Design the shaft of a servo motor, 5,000 a year. Positions count rearward from the mounting flange's face.

The customer's end is 24 k6, 50 mm long, in front of the face, plain, with an M8 centre thread to DIN 332 DS. A hardened seal sleeve, 25 mm in the bore, covers 0 to 9.8 mm. The locating bearing, 25 x 52 x 15, starts at 11 mm and is held both ways, in front by a 1.2 mm circlip. The rotor core with its two end rings has a 32 mm bore and lies from 32 to 125 mm; it goes on from the rear. The floating bearing, 20 x 47 x 14, starts at 146 mm. Behind it an encoder needs a 1:10 taper socket, 9.25 mm at its mouth at 167 mm, and an M5 thread; it must run true to the bearings.

Pulleys pull with 700 N at the middle of the shaft end and 200 N along it. Torque peaks at 36 Nm, speed at 6,000 rpm.

C45 is strong enough as it comes. The bending moment is largest near the front bearing: about 29 Nm at its 24.4 mm relief groove gives 20 MPa, and 36 Nm adds about 13 MPa of shear. The seal has its own hard sleeve, so the shaft needs no hardening.

The diameters step down both ways from a 38 mm collar between bearing and core. The core is pressed on from the rear against that collar, over a 28 mm neck. The front bearing comes from the other end against a 32 mm shoulder, with a circlip groove in front of it.

The shaft is turned from both ends, then its four seats are ground between centres. Grooves 2 mm wide at the shoulders let the wheel run out. A 60 degree seat at the mouth of the rear socket takes the grinder's centre. The taper is ground last, with the shaft running on its bearing seats, so the encoder runs true.

CAD program (OpenSCAD, mm):

```openscad
// Shaft.

$fn = 96;
eps = 0.01;

NOSE = 0.4;
FRONT_BEARING = [25, 52, 15];
FRONT_BEARING_Z = 11;
STACK_Z = 36;
STACK = 85;
// IEC 60072: 24 k6 x 50
SHAFT_R = 12;
SHAFT_L = 50;
// DIN 332 DS M8
CENTRE_MOUTH_R = 6.1;
CENTRE_BORE_R = 4.2;
CENTRE_BORE = 6;
CENTRE_TAP = 19;
CENTRE_DRILL = 25;
SHOULDER_R = 16;
COLLAR_R = 19;
CORE_SEAT_R = 16;
NECK_R = 14;
TAIL_R = 9;
TAIL_Z = 167;
// grinding reliefs; plain grooves where DIN 509 has radii
RELIEF_W = 2;
RELIEF_DEEP = 0.3;
CLIP_R = 11.95;
CLIP_GROOVE = 1.3;
// on the radius
BEARING_FIT = 0.005;
CORE_FIT = 0.025;
// the encoder's 1:10 taper, 9.25
TAPER_R = 4.625;
TAPER_L = 13;
TAPER_SLOPE = 0.05;
TAPER_TAP = 25;
TAPER_DRILL = 29;
TAIL_CENTRE_R = 5.5;  // a 60 degree seat at the taper's mouth takes the grinder's centre
RING_T = 4;
REAR_BEARING = [20, 47, 14];
REAR_BEARING_Z = 146;

FRONT_SHOULDER_Z = FRONT_BEARING_Z + FRONT_BEARING[2];
CORE_SHOULDER_Z = STACK_Z - RING_T;
CORE_END_Z = STACK_Z + STACK + RING_T + 1;
REAR_SEAT_END_Z = REAR_BEARING_Z + REAR_BEARING[2] + 1;

// radii of the seats
END = SHAFT_R + BEARING_FIT;
STEP = FRONT_BEARING[0] / 2 + BEARING_FIT;
CORE = CORE_SEAT_R + CORE_FIT;
REAR = REAR_BEARING[0] / 2 + BEARING_FIT;

// [root radius, from z, to z]
SHAFT_GROOVES = [
    [SHAFT_R - RELIEF_DEEP, -RELIEF_W, 0],
    [CLIP_R, FRONT_BEARING_Z - CLIP_GROOVE, FRONT_BEARING_Z],
    [FRONT_BEARING[0] / 2 - RELIEF_DEEP, FRONT_SHOULDER_Z - RELIEF_W, FRONT_SHOULDER_Z],
    [CORE_SEAT_R - RELIEF_DEEP, CORE_SHOULDER_Z, CORE_SHOULDER_Z + RELIEF_W],
    [REAR_BEARING[0] / 2 - RELIEF_DEEP, REAR_BEARING_Z, REAR_BEARING_Z + RELIEF_W]
];
CENTRE_CONE = (CENTRE_MOUTH_R - CENTRE_BORE_R) / tan(30);
TAPER_END_R = TAPER_R - TAPER_L * TAPER_SLOPE;
TAIL_CENTRE = TAIL_CENTRE_R / tan(30);

function unit(v) = v / norm(v);

// Arc that rounds the corner p on the way from a to b.
function rounded(a, p, b, radius, steps = 12) =
    let (
        u = unit(a - p),
        v = unit(b - p),
        half = acos(u * v) / 2,
        centre = p + unit(u + v) * radius / sin(half),
        first = p + u * radius / tan(half) - centre,
        start = atan2(first[1], first[0]),
        sweep = sign(cross(p - a, b - p)) * (180 - 2 * half)
    )
    [for (i = [0:steps])
        let (t = start + sweep * i / steps)
        centre + radius * [cos(t), sin(t)]];

// Half section of a blind tapped or reamed hole, with its drill's 140 degree point.
module drilled(tap, tap_depth, core, depth, start = 0, way = 1) {
    steps = [
        [0, -eps], [tap / 2, -eps], [tap / 2, tap_depth], [core / 2, tap_depth],
        [core / 2, depth], [0, depth + core / 2 * tan(20)]
    ];
    polygon([for (p = steps) [p[0], start + way * p[1]]]);
}

// The shaft's half section (radius, z) from its front to its rear.
module shaft_outline() {
    front = [
        [END - 1, -SHAFT_L], [END, 1 - SHAFT_L], [END, 0],
        [STEP, 1], [STEP, FRONT_SHOULDER_Z],
        [SHOULDER_R, FRONT_SHOULDER_Z],
        [COLLAR_R, FRONT_SHOULDER_Z + COLLAR_R - SHOULDER_R]
    ];
    neck = rounded([CORE - 0.5, CORE_END_Z], [NECK_R, CORE_END_Z],
                   [NECK_R, REAR_BEARING_Z - 0.5], NOSE);
    back = concat(
        [[COLLAR_R, CORE_SHOULDER_Z], [CORE, CORE_SHOULDER_Z],
         [CORE, CORE_END_Z - 1], [CORE - 0.5, CORE_END_Z]],
        neck,
        [[NECK_R, REAR_BEARING_Z - 0.5], [NECK_R - 0.5, REAR_BEARING_Z],
         [REAR, REAR_BEARING_Z], [REAR, REAR_SEAT_END_Z],
         [TAIL_R, REAR_SEAT_END_Z + 2],
         [TAIL_R, TAIL_Z - 0.5], [TAIL_R - 0.5, TAIL_Z]]
    );
    polygon(concat([[0, -SHAFT_L]], front, back, [[0, TAIL_Z]]));
}

// Threaded centre in the drive end.
module front_centre() {
    drilled(8, CENTRE_TAP, 6.8, CENTRE_DRILL, -SHAFT_L);
    translate([0, -SHAFT_L])
        polygon([
            [0, -eps], [CENTRE_MOUTH_R, -eps], [CENTRE_MOUTH_R, 0],
            [CENTRE_BORE_R, CENTRE_CONE], [CENTRE_BORE_R, CENTRE_BORE],
            [0, CENTRE_BORE + 1.5]
        ]);
}

// Encoder taper, its thread and the grinder's centre in the tail.
module tail_centre() {
    drilled(5, TAPER_TAP, 4.2, TAPER_DRILL, TAIL_Z, -1);
    translate([0, TAIL_Z]) {
        polygon(concat(
            [[0, eps], [TAPER_R, eps], [TAPER_R, 0]],
            rounded([TAPER_R, 0], [TAPER_END_R, -TAPER_L], [0, -TAPER_L], NOSE / 2),
            [[0, -TAPER_L]]
        ));
        polygon([[0, eps], [TAIL_CENTRE_R, eps], [TAIL_CENTRE_R, 0], [0, -TAIL_CENTRE]]);
    }
}

module shaft() {
    rotate_extrude()
        difference() {
            shaft_outline();
            for (g = SHAFT_GROOVES)
                translate([g[0], g[1]])
                    square([COLLAR_R + 1 - g[0], g[2] - g[1]]);
            front_centre();
            tail_centre();
        }
}

shaft();
```
